A sliding needle in a spray gun needs a seal that holds solvent-borne liquid at 8 bar while the needle moves 3 mm at every shot. The seal must last as it wears, without being replaced at each adjustment.

Interfaces, from the point where the chamber's bore runs into its cone:
- Chamber bore 8.0 mm, then a 90 degree cone forward to a 4.3 mm hole, on the liquid side.
- Needle 4.00 mm, hardened and ground, on the same axis.
- On the dry side a hard rubber ring presses with about 90 N. It may bear up to 3 mm behind the datum.
- Temperature up to 80 °C; solvents and amine hardeners.
- Quantity: 800 a year.

PTFE withstands the liquids and slides on a ground needle without grease. Its weakness is creep, so the shape must let the rubber ring behind it go on pushing.

The packing is a bush 4 mm long and 7.9 mm across, with a 90 degree cone 1.75 mm long at the front that matches the chamber's. The push wedges this cone inward onto the needle and outward onto the metal. Spread over the back face, 90 N on 36 mm² is about 2.5 MPa, three times the liquid's 0.8 MPa.

The bore is reamed to 3.98 mm, 0.02 mm under the needle, so it grips from the first stroke and does not wait for the wedge to close it. The back is flat, to bear evenly on the rubber ring.

At this number it is turned from rod; a mould would not pay.

CAD program (FreeCAD, mm):

```python
"""Packing. z = 0 is its front face, which seats 1.8 mm forward of the brief's datum; z rises toward the dry side."""

import FreeCAD as App
import Part
from FreeCAD import Vector

PLAY = 0.1

NEEDLE_D = 4
SEAT_D = 8
PACKING_L = 4
PACKING_CONE = 1.75
PACKING_GRIP = 0.02  # the bore is so much under the needle, and seals on it from the start

radius = (SEAT_D - PLAY) / 2

nose = Part.makeCone(radius - PACKING_CONE, radius, PACKING_CONE)
body = Part.makeCylinder(radius, PACKING_L - PACKING_CONE, Vector(0, 0, PACKING_CONE))
bore = Part.makeCylinder((NEEDLE_D - PACKING_GRIP) / 2, PACKING_L)

result = nose.fuse(body).cut(bore)
Part.show(result)
```
